Each leg of a model car's camera mast needs a foot that holds it upright on the frame. Take the midpoint between two frame pins, 8 mm apart, as datum, 4 mm past the joint plane where the foot meets the frame. The leg, 7.8 mm thick along the line of the pins and 7.4 mm wide, stands centred 8 mm in front of that point, and either runs on past the foot at both ends or leads forward from it. A cross-shaped axle, 4.7 mm across with 1.84 mm arms and 15.8 mm long, passes through the leg 8 mm straight in front of the datum, parallel to the line of the pins, and the foot must keep it from turning. The pins have 4.8 mm shanks and 5.6 mm snap lips 7.1 to 7.9 mm past the joint plane; their 5.9 mm collars sit one joint further back in the frame, and joint planes are 8 mm apart. Hands push the axle with up to 60 N. We need 100,000 a year for classrooms.

The leg has to be held on both sides, or the axle would hang from one end, so the foot is a fork with a finger on each side. The gap is 8.1 mm, which gives the 7.8 mm leg 0.3 mm of play, and it is open at both ends and in front, so that the leg can run through or lead forward.

The fingers are 3.65 mm thick, which makes the fork 15.4 mm long, just inside the axle's 15.8 mm. If one finger takes the whole 60 N, 4.3 mm from its root, the moment is 258 N mm. On a section of 7.8 x 3.65 mm that is about 15 MPa, well within ABS.

Both fingers have a cross hole 4.68 mm across, 0.02 mm tight on the axle. The base has two 4.9 mm pin holes with 6.1 mm counterbores. The piece is injection moulded. The pin holes lie in the opening direction, and a slide from each side cores the cross hole of one finger. The finger ends are rounded about the axle.

The part in build123d (millimetres):

```python
"""Fork. Two pin holes along z, and two fingers with a cross hole along x, between which a beam stands."""

import math
from functools import cache
from build123d import *

PITCH = 8.0
BEAM_W, BEAM_T = 7.4, 7.8  # across the holes, and along them
HOLE_D, CBORE_D, CBORE_H = 4.9, 6.1, 0.8
AXLE_D = 4.7
AXLE_ARM = 1.84
CROSS_D = AXLE_D - 0.02
CROSS_ARM = AXLE_ARM
DRAFT = 0.6  # degrees, on the kit's upright walls
SLOPE = math.tan(math.radians(DRAFT))
X = Vector(1, 0, 0)
Y = Vector(0, 1, 0)


def cross(across=CROSS_D, arm=CROSS_ARM):
    """Section of the kit's cross axle or cross hole."""
    with BuildSketch() as section:
        Rectangle(across + 1, arm)
        Rectangle(arm, across + 1)
        Circle(across / 2, mode=Mode.INTERSECT)
    return section.sketch


def turned(*points):
    """A solid of revolution about z, from its half section (r, z)."""
    with BuildPart() as solid:
        with BuildSketch(Plane.XZ):
            Polygon(*points, align=None)
        revolve(axis=Axis.Z)
    return solid.part


@cache
def pin_hole():
    """The kit's pin hole along z, with a counterbore at each face."""
    floor, face = BEAM_T / 2 - CBORE_H, PITCH / 2
    half = [(HOLE_D / 2 + floor * SLOPE, floor), (CBORE_D / 2, floor), (CBORE_D / 2 + (face - floor) * SLOPE, face), (0, face)]
    return turned(*[(r, -z) for r, z in half[::-1]], (HOLE_D / 2, 0), *half)


FORK_L, FORK_GAP = PITCH + BEAM_W, PITCH + 0.1

with BuildPart() as part:
    with BuildSketch():
        SlotCenterToCenter(PITCH, BEAM_W)
        Rectangle(FORK_L, PITCH + BEAM_T / 2 + 1, align=(Align.CENTER, Align.MIN))
        with Locations((0, BEAM_W / 2)):
            Rectangle(FORK_GAP, 2 * PITCH, align=(Align.CENTER, Align.MIN), mode=Mode.SUBTRACT)
    extrude(amount=BEAM_T / 2, both=True, taper=DRAFT)
    with BuildSketch(Plane.YZ):
        with Locations((1.5 * PITCH, 0)):
            Rectangle(PITCH, 2 * PITCH)
        with Locations((PITCH, 0)):
            Circle(BEAM_T / 2, mode=Mode.SUBTRACT)
    extrude(amount=PITCH, both=True, mode=Mode.SUBTRACT)
    with GridLocations(PITCH, 0, 2, 1):
        add(pin_hole(), mode=Mode.SUBTRACT)
    extrude(Plane((0, PITCH, 0), Y, X) * cross(), amount=PITCH, both=True, mode=Mode.SUBTRACT)

result = part.part
```
